On top of a vehicle's aluminium tube frame a 20 kg sensor turret must be bolted down, through a 3 mm roof skin and its own 6 mm floor, by eight M8 × 20 screws on a 400 mm circle, the first 22.5° from the vehicle's length. From the turret's centre, the frame's roof beams have their inner faces at y = ±200 mm and its crossbars at x = ±285 mm, with their tops level under the skin. A seal ring of 433 mm mean diameter presses on the skin all round, leads come up through a 120 mm hole in the middle, and a branch may push with 200 N half a metre up; 40 are built a year.

The screws fall between the beams, so something must fill that opening and carry threads. One plate, 570 × 400 mm, is welded in level with the beams' tops. The seal ring then has metal under it everywhere: the beams at the sides, the plate fore and aft.

The branch's 100 N m pulls on the worst screw with 4 × 100 / (8 × 0.4) = 125 N, so strength is no issue. Thread length sets the thickness: 10 mm gives M8 1.25 diameters in aluminium, and the screws fill it fully. The holes are tapped in the plate, since nobody could hold nuts under a closed roof.

A 300 mm window gives the leads room to bend and saves 1.9 kg high up. It leaves 46 mm of metal inside each thread. 6061-T6 holds threads well and welds to the frame; the plate is laser cut, drilled and tapped.

The part in CadQuery (millimetres):

```python
"""Turret plate."""

import cadquery as cq

RAIL_Y = 215
BAR = 30
LEG_X = 300
TURRET_BOLT_R = 200
TURRET_PLATE_T = 10

result = (
    cq.Workplane("XY")
    .box(2 * LEG_X - BAR, 2 * RAIL_Y - BAR, TURRET_PLATE_T, centered=(True, True, False))
    .edges("|Z")
    .fillet(10)
    .faces(">Z")
    .workplane(origin=(0, 0, TURRET_PLATE_T))
    .polarArray(TURRET_BOLT_R, 22.5, 360, 8)
    .hole(8)
    .faces(">Z")
    .workplane(origin=(0, 0, TURRET_PLATE_T))
    .hole(300)
)
```
